A carriage comes down round a tall stack of nested plastic baskets. The stack may lean by up to 25 mm at the top, and has to be nudged straight before grippers reach it. Design the guide for the middle of the front and rear beams.

Datum: the beam's inner face and its top edge. The beam is 45 high and has two M5 threads, 10 deep, on its centreline at 11 and 28 below the top. With the stack centred, its rims stand 70 from the beam's face; hold them to within 2 of that. Rims are 11 high, at a pitch of 19.

A plate lies on top of the beam, and a shaft crosses 224 below the datum; stay between them. Fingers work more than 40 to either side.

A sideways push of about 70 N at its top would tip the stack; take that as the load. UV-C light, 200 a year.

The guide is one strip of 304 sheet, 30 mm wide and 4 thick, laser cut and bent three times. Stainless steel stands the ultraviolet, and tumbling takes off the edges that would scrape the baskets.

A 40 mm foot lies on the beam, with two 5.5 mm holes. The strip then runs out toward the stack, level with the beam's lower edge, and turns down into a vertical land, whose face is 68 mm from the beam. That leaves the 2 mm of play. The land is 35 mm long, about 27 of them flat. That is more than the 19 mm pitch, so a rim always faces it.

Below it the strip flares back by 30 mm over 55 mm of height. This mouth meets the stack first and catches the 25 mm lean at a slope of about 29 degrees from the vertical.

At worst 70 N acts on the lower tip, 90 mm below the foot's bend: 70 x 90 / (30 x 4² / 6) = 79 MPa, which 304 carries without setting.

CAD program (CadQuery, mm):

```python
"""Head guide. Its foot lies on y = 0, and its land faces the rims at y = reach; the flare below meets the stack first. z = 0 is 43 below the beam's top edge."""

import math

import cadquery as cq

CLEAR = {2.5: 2.9, 3: 3.4, 4: 4.5, 5: 5.5, 6: 6.6, 8: 9, 10: 11}  # clearance holes
BEAM_Y = 260
BEAM_W = 20
BASKET_W = 360
STACK_PLAY, FUNNEL_W, FUNNEL_T = 2, 30, 4
FUNNEL_FOOT = 40
FUNNEL_SCREWS = (15, 32)
FUNNEL_LAND = 35
FUNNEL_FLARE = (30, 55)
HEAD_GUIDE_REACH = BEAM_Y - BEAM_W / 2 - BASKET_W / 2 - STACK_PLAY

reach = HEAD_GUIDE_REACH

t, (back, down) = FUNNEL_T, FUNNEL_FLARE
land = reach - t / 2
lean = math.atan2(back, down)
mitre = t / 2 * math.tan(lean / 2)
tip_y, tip_z = land - back, -FUNNEL_LAND - down
dy, dz = t / 2 * math.cos(lean), t / 2 * math.sin(lean)

# corners of the bends, as (y, z)
inner = [(t, t / 2), (reach - t, -t / 2), (reach - t, -FUNNEL_LAND + mitre)]
outer = [(0, -t / 2), (reach, t / 2), (reach, -FUNNEL_LAND - mitre)]

guide = (
    cq.Workplane("YZ")
    .polyline(
        [
            (0, FUNNEL_FOOT),
            outer[0],
            inner[1],
            inner[2],
            (tip_y - dy, tip_z + dz),
            (tip_y + dy, tip_z - dz),
            outer[2],
            outer[1],
            inner[0],
            (t, FUNNEL_FOOT),
        ]
    )
    .close()
    .extrude(FUNNEL_W / 2, both=True)
)

# bent to an inside radius of one thickness
for corners, radius in ((inner, t), (outer, 2 * t)):
    for y, z in corners:
        guide = guide.edges("|X").edges(cq.selectors.NearestToPointSelector((0, y, z))).fillet(radius)

screws = (
    cq.Workplane("XZ")
    .pushPoints([(0, z) for z in FUNNEL_SCREWS])
    .circle(CLEAR[5] / 2)
    .extrude(-t)
)

result = guide.cut(screws)
```
